The upper body of a pneumatic gripper guides three jaws at 0, 120 and 240° and contains their drive; heights count from its joint with the base, radii from its axis. It takes a 44 mm piston, a 12 mm rod, springs seated at 16.5 mm that push with up to 424 N, and greased jaws 12.4 mm wide from 22.2 mm up, each with three 15° ribs a side, 3.3 mm apart and 18 mm over the tips; below come a 43.92 mm spigot and six M3 screws at radius 27.5, while three M5 mounting screws pass between the jaws at radius 28, M8 switches stand under the jaws at radius 32, 4 mm switches at radius 27 and ±40°, and two M5 air ports at height 6 mm. The jaws are driven by a wedge with a 37.5 mm head and three lobes 9.4 mm wide, which rises 7.15 mm from 20.6 mm; the switch cams' tongues, 5 mm wide, hang under the jaws, down to 20.6 mm. A 26 mm cover is held on top by three M2.5 screws at radius 10, and each M8 switch's bracket by two M3 screws 13 mm apart at height 11.9 mm. A 3 mm pin at radius 28 and 75° locates the base, and the air passages meet the base's at radius 26.5, at 165 and 195°; the one at 165° leads on under the piston. Air reaches 6.5 bar, each jaw tips its guide with 23 N m over 25 mm of length, mass matters, and 1,500 are needed yearly.

The piece is pressure vessel, slideway and frame at once, and must be light. I choose 7075-T6 bar, turned and milled, then hard-anodised so that jaws and seals run on a hard skin. Cylinder and rod bore are in this one piece, which keeps them in line; both are honed after coating.

- Each jaw's grooves have 0.02 mm of play a flank before coating. The coat must be 0.025 mm thick: half of it grows outward, which leaves 0.007 mm a flank. The 0.05 mm common for hard anodising would jam the jaws. Six flanks 2.7 mm deep take the tipping: 6 × 23,000 / (16.2 × 25²) = 14 MPa.
- The head is 76 mm across to give the guides length. The body below is 64 mm, so ports and switches sit under the head.
- Between spring seat and jaw channels the roof is 3.8 mm thick. As a clamped plate, air loads it with about 0.75 × 0.65 × (22 / 3.8)² = 16 MPa. The springs' 424 N, at a radius of about 12 mm, add 6 × 424 × (1 − (12 / 22)²) / (4π × 3.8²) = 10 MPa. The 26 MPa in all is little for 7075-T6.
- Scallops of 10 mm let the mounting screws' heads down to a ledge at 23.2 mm.
- The 4 mm switches lie in slots with a 3.3 mm mouth, which holds them in.

The part in build123d (millimetres):

```python
"""Housing."""

from math import acos, cos, degrees, radians, sin, tan
from build123d import *

PITCH = {2: 0.4, 2.5: 0.45, 3: 0.5, 4: 0.7, 5: 0.8, 6: 1.0}  # ISO 261 coarse threads
EDGE = 0.3  # broken edges and small lead-ins
DRILL_POINT = 140
JIG_DRILL_POINT = 118
JAW_ANGLES = (0, 120, 240)
FLAT_ANGLES = (60, 180, 300)
PURGE_FLAT, LABEL_FLAT = FLAT_ANGLES[:2]
PORT_SPREAD = 15
PORT_A, PORT_B = LABEL_FLAT - PORT_SPREAD, LABEL_FLAT + PORT_SPREAD  # A opens, B closes
SWITCH_ANGLES = (40, -40)
BASE_SCREW_ANGLES = [jaw + side for jaw in JAW_ANGLES for side in (-25, 25)]
DOWEL_ANGLES = (75, -75)
HOUSING_H, HEAD_D, BODY_D = 37.0, 76.0, 64.0
LEDGE_LOW, LEDGE_TOP, LEDGE_FLAT = 17.3, 23.2, 32.5
WALL_FLAT, BEVEL_W, BEVEL_ANGLE = 28.0, 1.9, 30
RIM_EDGE, SEAM_EDGE = 0.4, 0.2
BEVEL_H = BEVEL_W / tan(radians(BEVEL_ANGLE))
BEVEL_TOP = WALL_FLAT - (BEVEL_H - RIM_EDGE) * tan(radians(BEVEL_ANGLE))  # where the bevel meets the top face's chamfer
LEDGE_EDGE_ANGLE = degrees(acos(2 * WALL_FLAT / HEAD_D)) - 3.5  # the ledge's chamfer stops short of the wall
MOUNT_R, MOUNT_D, SCALLOP_D = 28.0, 5.1, 10.0  # PCD 56, for ISO 4762 M5 from above; an M6 from below ends in the base's thread
STAR_R, STAR_D = 17.5, 7.0  # pockets for a sprung pressure star
STAR_DEPTH = 14.0
CROSS_D, CROSS_Z = 2.8, 27.5  # a hole in the back of each scallop; it runs on into the star's pocket
SLOT_W, SLOT_FLOOR = 12.6, 22.0
CHANNEL_W, CHANNEL_FLOOR = 7.5, 20.3
WELL_D, LOBE_ROOM_W, LOBE_ROOM_R = 15.0, 10.2, 19.5  # room for the wedge
BORE_D, ROOF, ROD_BORE_D, BOSS_D, BOSS_LOW = 44.0, 16.5, 12.0, 17.5, 14.5
RUN_OUT_D = 44.6  # above the travel of the piston seal
ROD_GROOVE_D, ROD_GROOVE_W, ROD_GROOVE_Z = 14.4, 2.0, 17.0  # for an O-ring 12 x 1.5
JOINT_SEAT_D, SEAT_DEPTH = 47.2, 0.75  # face seals of 1 mm cord
SEAL_LEAD_L, SEAL_LEAD_W = 0.8, 0.4
DUST_THREAD, DUST_PITCH, DUST_Z, DUST_SPOT_D, DUST_SPOT_R = 2.5, 16.0, 19.3, 4.0, 36.5  # for dust covers
DUST_THREAD_L = 5.0
AIR_THREAD = 5  # M5 ports and stud ends, ISO 16030
PORT_Z, PORT_SPOT_H, PORT_SPOT_R = 6.0, 8.2, 31.7  # each port's sealing face is a milled flat, not a round spot
PORT_THREAD_L, PURGE_THREAD_L = 5.1, 6.5
PASSAGE_R = 26.5
PASSAGE_D = 2.2
NOTCH_H = 1.5  # the notch leads from port B's passage into the cylinder
NOTCH_B_D, NOTCH_B_R, NOTCH_B_Z = 12.5, 20.1, ROOF - NOTCH_H
PURGE_SIDE, PURGE_Z = 6.7, 20.1
PURGE_D, PURGE_DEPTH = 2.6, 24.0
SENSOR_R = 32.0
SENSOR_D = 8.1
SENSOR_FLAT = 30.0
WINDOW_D = 6.6
SENSOR_STOP = CHANNEL_FLOOR - 0.5  # a switch butts under the window's lip, 0.8 from the cam's tongue
SWITCH_R = 27.0
SWITCH_D = 4.2
SWITCH_MOUTH = 3.3
SWITCH_TOP, SWITCH_POCKET_D, SWITCH_POCKET_R = 30.5, 6.2, 24.5
BRACKET_Z = 11.9
BRACKET_PITCH = 13.0
BRACKET_THREAD_L = 5.5
BASE_SCREW_R = 27.5
BASE_THREAD_L = 7.0
PIN_D = 3.0
PIN_DEPTH = 4.5
REAM_STOCK, REAM_PAST = 0.2, 0.8  # a reamed hole's pilot is so much smaller and deeper
COVER_SCREW_R = 10.0
COVER_THREAD_L = 5.6
COVER_MOUTH = 0.6
LABEL_L = 20.0
LABEL_W = 5.2
LABEL_T = 0.2
LABEL_R = 23.1
LABEL_SIDE = 14.1
JAW_Z = 22.2
RIB_SPAN, RIB_TIP, RIB_FLANK, RIB_PITCH, RIB_FIRST = 18.0, 0.8, 15, 3.3, 1.7
RIB_HEIGHTS = [RIB_FIRST + k * RIB_PITCH for k in range(3)]
GROOVE_SPAN, FLANK_PLAY = 18.3, 0.02
BASE_SCREW = (3, 16, 5.5, 2.5)
COVER_SCREW = (2.5, 6, 5.0, 1.5)
BRACKET_SCREW = (3, 12, 6.0, 2.0)
PURGE_PLUG = (5, 5, 2.5)
UP = (Align.CENTER, Align.CENTER, Align.MIN)
DOWN = (Align.CENTER, Align.CENTER, Align.MAX)
OUTWARD = (Align.MIN, Align.CENTER)


def polar(r, angle, z=0.0):
    return (r * cos(radians(angle)), r * sin(radians(angle)), z)


def around(r, angles, z=0.0):
    """Places on a circle, each with its x pointing outward."""
    return [Pos(polar(r, angle, z)) * Rot(0, 0, angle) for angle in angles]


def underside(r, angles, z=0.0):
    """Places on a circle of a face that looks down."""
    return [place * Rot(180, 0, 0) for place in around(r, angles, z)]


def facing(angle, r, z=0.0, side=0.0):
    """An upright plane r from the axis that looks outward; its y is up."""
    across = Vector(polar(1, angle + 90))
    return Plane(Vector(polar(r, angle, z)) + across * side, x_dir=across, z_dir=polar(1, angle))


def turned(profile, mode=Mode.ADD):
    """Feature: a profile of (radius, z) revolved about Z."""
    with BuildSketch(Plane.XZ) as section:
        Polygon(*profile, align=None)
    revolve(section.sketch, Axis.Z, mode=mode)


def hole(d, depth, mouth=0.0):
    """Feature: a hole down from the current places, its mouth chamfered."""
    Cylinder(d / 2, depth, align=DOWN, mode=Mode.SUBTRACT)
    if mouth:
        Cone(d / 2, d / 2 + mouth, mouth, align=DOWN, mode=Mode.SUBTRACT)


def drilling(d, depth, point=DRILL_POINT):
    """Feature: a hole with its drill's point."""
    hole(d, depth)
    with Locations((0, 0, -depth)):
        Cone(0, d / 2, d / 2 / tan(radians(point / 2)), align=DOWN, mode=Mode.SUBTRACT)


def reamed_hole(d, depth):
    hole(d, depth, EDGE)
    hole(d - REAM_STOCK, depth + REAM_PAST)


def core_depth(size, length):
    """Depth of the tap drill under a blind thread."""
    return length + 1.6 * PITCH[size]


def tapped_hole(size, length, mouth=0.0):
    hole(size, length, mouth)
    hole(size - PITCH[size], core_depth(size, length))


def rib_half(y, play=0.0):
    """Half the thickness of a guide rib, y from the jaw's middle."""
    return RIB_TIP / 2 + (RIB_SPAN / 2 - y) * tan(radians(RIB_FLANK)) + play


def guide_section(width, span, low, high, play=0.0):
    """The multi-tooth guide as (y, z), z from the jaw's underside."""
    root, tip = rib_half(width / 2, play), rib_half(span / 2, play)
    side = [(width / 2, low)]
    for z in RIB_HEIGHTS:
        side += [(width / 2, z - root), (span / 2, z - tip), (span / 2, z + tip), (width / 2, z + root)]
    side.append((width / 2, high))
    return side + [(-y, z) for y, z in reversed(side)]


head, body, bore, rod = HEAD_D / 2, BODY_D / 2, BORE_D / 2, ROD_BORE_D / 2
with BuildPart() as housing:
    # Turned body with cylinder, spring boss and rod bore
    turned([(JOINT_SEAT_D / 2, 0), (body - SEAM_EDGE, 0), (body, SEAM_EDGE), (body, LEDGE_LOW), (head, LEDGE_LOW),
            (head, HOUSING_H - RIM_EDGE), (head - RIM_EDGE, HOUSING_H), (WELL_D / 2, HOUSING_H), (WELL_D / 2, CHANNEL_FLOOR),
            (rod + EDGE, CHANNEL_FLOOR), (rod, CHANNEL_FLOOR - EDGE), (rod, BOSS_LOW + EDGE), (rod + EDGE, BOSS_LOW),
            (BOSS_D / 2 - EDGE, BOSS_LOW), (BOSS_D / 2, BOSS_LOW + EDGE), (BOSS_D / 2, ROOF), (RUN_OUT_D / 2, ROOF), (RUN_OUT_D / 2, BOSS_LOW),
            (bore, BOSS_LOW), (bore, SEAT_DEPTH + SEAL_LEAD_L), (bore + SEAL_LEAD_W, SEAT_DEPTH), (JOINT_SEAT_D / 2, SEAT_DEPTH)])
    with Locations((0, 0, ROD_GROOVE_Z)):
        Cylinder(ROD_GROOVE_D / 2, ROD_GROOVE_W, mode=Mode.SUBTRACT)

    # Three flats: ledge, wall and bevel, and the chamfer on the ledge's round ends
    for angle in FLAT_ANGLES:
        with BuildSketch(Plane.XZ.rotated((0, 0, angle))):
            Polygon((LEDGE_FLAT, 0), (HEAD_D, 0), (HEAD_D, HOUSING_H), (WALL_FLAT - BEVEL_W, HOUSING_H), (WALL_FLAT, HOUSING_H - BEVEL_H),
                    (WALL_FLAT, LEDGE_TOP), (LEDGE_FLAT - RIM_EDGE, LEDGE_TOP), (LEDGE_FLAT, LEDGE_TOP - RIM_EDGE), align=None)
        extrude(amount=head, both=True, mode=Mode.SUBTRACT)
        with BuildSketch(Plane.XZ.rotated((0, 0, angle - LEDGE_EDGE_ANGLE))):
            with Locations((head, LEDGE_TOP)):
                Polygon((-RIM_EDGE, 0), (RIM_EDGE, -2 * RIM_EDGE), (RIM_EDGE, 0), align=None)
        revolve(axis=Axis.Z, revolution_arc=2 * LEDGE_EDGE_ANGLE, mode=Mode.SUBTRACT)

    # Scallops and bevels with broken edges, mounting and cross holes, pockets for the pressure star, cover threads
    with Locations(*around(MOUNT_R, FLAT_ANGLES, HOUSING_H)):
        hole(SCALLOP_D, HOUSING_H - LEDGE_TOP)
    scallops = housing.faces(Select.LAST).filter_by(GeomType.CYLINDER)
    chamfer([edge for edge in scallops.edges() if edge.center().Z > LEDGE_TOP + EDGE], RIM_EDGE)
    for angle in FLAT_ANGLES:
        with BuildSketch(Plane.XZ.rotated((0, 0, angle))):
            with Locations((BEVEL_TOP, HOUSING_H)):
                Polygon((-RIM_EDGE, 0), (RIM_EDGE, -2 * RIM_EDGE), (RIM_EDGE, 0), align=None)
        extrude(amount=head, both=True, mode=Mode.SUBTRACT)
    with Locations(*around(MOUNT_R, FLAT_ANGLES, LEDGE_TOP)):
        hole(MOUNT_D, LEDGE_TOP, SEAM_EDGE)
    with Locations(*[facing(angle, MOUNT_R, CROSS_Z) for angle in FLAT_ANGLES]):
        hole(CROSS_D, MOUNT_R - STAR_R)
    with Locations(*around(STAR_R, FLAT_ANGLES, HOUSING_H)):
        hole(STAR_D, STAR_DEPTH, SEAM_EDGE)
    with Locations(*around(COVER_SCREW_R, FLAT_ANGLES, HOUSING_H)):
        tapped_hole(COVER_SCREW[0], COVER_THREAD_L, COVER_MOUTH)

    # Multi-tooth guides with broken top edges, cam channels and room for the wedge's lobes
    for angle in JAW_ANGLES:
        with BuildSketch(facing(angle, 0, JAW_Z)):
            Polygon(*guide_section(SLOT_W, GROOVE_SPAN, SLOT_FLOOR - JAW_Z, HOUSING_H - JAW_Z, FLANK_PLAY), align=None)
            with Locations((0, HOUSING_H - JAW_Z)):
                Trapezoid(SLOT_W + 2 * SEAM_EDGE, SEAM_EDGE, 45, rotation=180, align=(Align.CENTER, Align.MIN))
        extrude(amount=HEAD_D, mode=Mode.SUBTRACT)
    with BuildSketch(Plane.XY.offset(CHANNEL_FLOOR)):
        with Locations(*around(0, JAW_ANGLES)):
            Rectangle(HEAD_D, CHANNEL_W, align=OUTWARD)
            Rectangle(LOBE_ROOM_R, LOBE_ROOM_W, align=OUTWARD)
        with Locations(*around(LOBE_ROOM_R, JAW_ANGLES)):
            Circle(LOBE_ROOM_W / 2)
    extrude(amount=SLOT_FLOOR - CHANNEL_FLOOR, mode=Mode.SUBTRACT)

    # Under each jaw: bracket flat, sensor groove and window, and the threads of bracket and dust cover
    with BuildSketch():
        with Locations(*around(SENSOR_FLAT, JAW_ANGLES)):
            Rectangle(head, body, align=OUTWARD)
    extrude(amount=LEDGE_LOW, mode=Mode.SUBTRACT)
    with Locations(*underside(SENSOR_R, JAW_ANGLES)):
        hole(SENSOR_D, SENSOR_STOP)
        hole(WINDOW_D, SLOT_FLOOR)
    for angle in JAW_ANGLES:
        with BuildSketch(facing(angle, DUST_SPOT_R, DUST_Z - DUST_SPOT_D / 2)):
            with GridLocations(DUST_PITCH, 0, 2, 1):
                SlotCenterToCenter(DUST_SPOT_D, DUST_SPOT_D, rotation=90)
        extrude(amount=head - DUST_SPOT_R, mode=Mode.SUBTRACT)
    with Locations(*[facing(angle, DUST_SPOT_R, DUST_Z) for angle in JAW_ANGLES]), GridLocations(DUST_PITCH, 0, 2, 1):
        tapped_hole(DUST_THREAD, DUST_THREAD_L)
    with Locations(*[facing(angle, SENSOR_FLAT, BRACKET_Z) for angle in JAW_ANGLES]), GridLocations(BRACKET_PITCH, 0, 2, 1):
        tapped_hole(BRACKET_SCREW[0], BRACKET_THREAD_L)

    # C-slots and their end pockets
    with BuildSketch():
        with Locations(*around(SWITCH_R, SWITCH_ANGLES)):
            Circle(SWITCH_D / 2)
            Rectangle(head - SWITCH_R, SWITCH_MOUTH, align=OUTWARD)
    extrude(amount=SWITCH_TOP, mode=Mode.SUBTRACT)
    with Locations(*[facing(angle, head, SWITCH_TOP) for angle in SWITCH_ANGLES]):
        hole(SWITCH_POCKET_D, head - SWITCH_POCKET_R)

    # Air: two side ports, their passages, the notch above the piston, and the purge port
    with Locations(*[facing(angle, PORT_SPOT_R, PORT_Z) for angle in (PORT_A, PORT_B)]):
        Box(2 * PORT_SPOT_H, PORT_SPOT_H, head - PORT_SPOT_R, align=UP, mode=Mode.SUBTRACT)
        tapped_hole(AIR_THREAD, PORT_THREAD_L)
    for angle, depth in ((PORT_A, PORT_Z), (PORT_B, ROOF)):
        with Locations(*underside(PASSAGE_R, [angle])):
            drilling(PASSAGE_D, depth, JIG_DRILL_POINT)
    with Locations(polar(NOTCH_B_R, PORT_B, NOTCH_B_Z)):
        Cylinder(NOTCH_B_D / 2, NOTCH_H, align=UP, mode=Mode.SUBTRACT)
    with Locations(facing(PURGE_FLAT, LEDGE_FLAT, PURGE_Z, PURGE_SIDE)):
        tapped_hole(PURGE_PLUG[0], PURGE_THREAD_L)
        drilling(PURGE_D, PURGE_DEPTH)

    # Joint with the base
    with Locations(*underside(BASE_SCREW_R, BASE_SCREW_ANGLES)):
        tapped_hole(BASE_SCREW[0], BASE_THREAD_L)
    with Locations(*underside(MOUNT_R, DOWEL_ANGLES[:1])):
        reamed_hole(PIN_D, PIN_DEPTH)

    # Label pocket
    with BuildSketch(Plane(around(LABEL_R, [LABEL_FLAT], HOUSING_H)[0])):
        with Locations((0, LABEL_SIDE)):
            SlotOverall(LABEL_L, LABEL_W, rotation=90)
    extrude(amount=-LABEL_T, mode=Mode.SUBTRACT)

result = housing.part
```
